Stacked 42 mm high, these sheets form the stator core of a ten-pole servo motor that runs at 3000 rpm, so the field turns over at 250 Hz. The core must hold without loose parts in an aluminium housing with a 160 mm bore, which may reach 110 °C, and surrounds a rotor of 104.6 mm with about 0.95 T in the gap. It carries twelve coils, one to a tooth, each of 36 turns of 1.3 mm wire on a moulded bobbin, and a fixture must be able to set its angle in the housing. Peak torque is 42 N m; 2.4 million sheets are needed a year.

Millions of sheets mean a progressive die. I take M270-35A, 0.35 mm thick, to limit eddy losses at 250 Hz.

The bore is 106 mm, which leaves 0.7 mm to the rotor. The twelve teeth are 16 mm wide and carry about 0.95 × 27.8/16 = 1.65 T.

The slot openings are 2.5 mm, so a needle with 1.3 mm wire has only 0.6 mm a side. The ring therefore opens for winding: the yoke is sheared through behind each slot up to a hinge 0.6 mm thick, with a 1.2 mm hole at its root. At one slot there is no hinge. The closed ring is welded there, sunk in a notch of 1.5 mm radius, so the bead stays below the fitting surface. The notch also takes the fixture's key.

Two interlocks a tooth, 2.5 mm across and 0.18 mm high, hold each tooth's stack together while the ring is open. If every sheet had these pegs, each stack would lock onto the one before it in the die. So the first sheet of each stack has 2.48 mm holes right through in their place, pierced by punches that the die brings in for that sheet only. They grip the second sheet's pegs with the same 0.02 mm of press as the other sheets' pits. The program builds both kinds, and its result is the common one, with pegs. The outside is 160.26 mm, so that the core can be shrunk into the housing and needs no pin.

The part in CadQuery (millimetres):

```python
"""Stator lamination. Stamped round and stacked in the die. The stack is opened out at its hinges for winding, then closed on a mandrel and welded."""

import math
import cadquery as cq

STATOR_D = 160
TEETH = 12
SHEET_T = 0.35
STATOR_SHRINK, STATOR_BORE = 0.26, 106  # with its joints closed, the slackest fit holds the peak torque with the frame at up to 110 C
TOOTH_W, SHOE_R, YOKE_R, SLOT_OPENING, SHOE_TIP = 16, 56, 70, 2.5, 1.5
HINGE_T, HINGE_HOLE, CUT_W = 0.6, 1.2, 0.02  # the yoke is sheared through behind each slot, up to a thin hinge
SEAM_ANGLE, SEAM_NOTCH = 270, 3  # the one weld lies sunk in this notch, which also clocks the stator in the shrinking fixture
DIMPLE_D, DIMPLE_H, DIMPLE_R, DIMPLE_ANGLE = 2.5, 0.18, 76.5, 7  # interlocks, two a tooth
DIMPLE_PRESS = 0.02  # the peg takes the die's size, the pit the punch's


def polar(r, angle):
    return r * math.cos(math.radians(angle)), r * math.sin(math.radians(angle))


def outline(points, height):
    """A prism through corners (x, y), or (x, y, radius) where they are rounded."""
    prism = cq.Workplane("XY").polyline([p[:2] for p in points]).close().extrude(height)
    for x, y, radius in (p for p in points if len(p) > 2):
        prism = prism.edges(cq.selectors.NearestToPointSelector((x, y, height / 2))).fillet(radius)
    return prism


HALF_PITCH = 180 / TEETH
TOOTH_ANGLES = [HALF_PITCH * (2 * k + 1) for k in range(TEETH)]


def turned(point, angle):
    """A corner (x, y), or (x, y, radius), turned about the axis."""
    x, y = point[:2]
    return (*polar(math.hypot(x, y), math.degrees(math.atan2(y, x)) + angle), *point[2:])


RING_R, SLOT_FLOOR_R = (STATOR_D + STATOR_SHRINK) / 2, YOKE_R / math.cos(math.radians(HALF_PITCH))
HINGE_R = RING_R - HINGE_T - HINGE_HOLE / 2
SLOT_ANGLES = [angle - HALF_PITCH for angle in TOOTH_ANGLES]
HINGES = [polar(HINGE_R, angle) for angle in SLOT_ANGLES if angle != SEAM_ANGLE]
DIMPLES = [polar(DIMPLE_R, angle + side * DIMPLE_ANGLE) for angle in TOOTH_ANGLES for side in (1, -1)]


def slot_corners():
    """The slot that lies along X, drawn on into the bore."""
    tip = HALF_PITCH - math.degrees(SLOT_OPENING / STATOR_BORE)
    tooth = [polar(STATOR_BORE / 2 - 2, tip), (*polar(STATOR_BORE / 2 + SHOE_TIP, tip), 0.5), (SHOE_R, TOOTH_W / 2, 0.5), (YOKE_R, TOOTH_W / 2, 0.3)]
    side = [turned(corner, -HALF_PITCH) for corner in tooth]
    return [*side, (SLOT_FLOOR_R, 0), *((x, -y, *radius) for x, y, *radius in side[::-1])]


blank = cq.Workplane("XY").circle(RING_R).circle(STATOR_BORE / 2).extrude(SHEET_T)
slot = outline(slot_corners(), SHEET_T)
for angle in SLOT_ANGLES:
    blank = blank.cut(slot.rotate((0, 0, 0), (0, 0, 1), angle))
blank = (
    blank
    .polarArray((HINGE_R + YOKE_R) / 2, 0, 360, TEETH).rect(HINGE_R - YOKE_R, CUT_W).cutThruAll()
    .pushPoints(HINGES).circle(HINGE_HOLE / 2).cutThruAll()
    .pushPoints([polar(RING_R, SEAM_ANGLE)]).circle(SEAM_NOTCH / 2).cutThruAll()
)

sheet = (
    blank
    .pushPoints(DIMPLES).circle(DIMPLE_D / 2).extrude(SHEET_T + DIMPLE_H)
    .pushPoints(DIMPLES).circle((DIMPLE_D - DIMPLE_PRESS) / 2).cutBlind(DIMPLE_H)
)

result = sheet
```
